Surface magnets on a servo rotor need a cover that holds them, and any chips, if a bond fails.

- The magnets are 57.1 mm across and fill a core 90 mm long. They stand in three rows of eight; each weighs 12 g, with its centre at radius 27 mm.
- A 57.2 mm ring, 4 mm thick with 0.5 mm chamfers, closes each end of the core. The cover must reach onto both rings.
- The stator bore round the rotor is 59 mm; at least 0.4 mm of running gap must remain.
- The cover may not carry the magnets' flux from pole to pole.
- Top speed is 3000 rpm.
- 20,000 are needed a year.

Radial room is scarce: adhesive, cover and running gap share 0.95 mm a side. The cover is 304 stainless, which is practically non-magnetic and strong when thin.

At 3000 rpm each magnet pulls outward with 0.012 x 0.027 x 314² = 32 N. Eight in a row give a hoop tension of 8 x 32 / 2π = 41 N. On a wall of 0.3 x 29.5 mm that is under 5 MPa, so strength does not set the thickness. A 0.3 mm strip can still be rolled round and welded along its seam.

The bore is 57.4 mm, which leaves 0.15 mm over the magnets for adhesive and lets the sleeve slide on. The outside is 58.0 mm, so 0.5 mm of gap remains to the stator. A length of 96 mm covers 3 mm of each ring and stops 1 mm short of its outer face, clear of the chamfer.

CAD program (OpenSCAD, mm):

```openscad
// Magnet sleeve.

$fn = 192;

LAM_T = 0.5;
LAMS = 180;
CORE_L = LAM_T * LAMS;
ROTOR_D = 51;
MAGNET_T = 3;
GLUE = 0.05;
SLEEVE_T = 0.3;
SLEEVE_PLAY = 0.15;
RING_T = 4;
SLEEVE_BORE = ROTOR_D + 2 * (GLUE + MAGNET_T + SLEEVE_PLAY);
SLEEVE_L = CORE_L + 2 * RING_T - 2;

module sleeve() {
    linear_extrude(height = SLEEVE_L)
        difference() {
            circle(r = SLEEVE_BORE / 2 + SLEEVE_T);
            circle(r = SLEEVE_BORE / 2);
        }
}

sleeve();
```
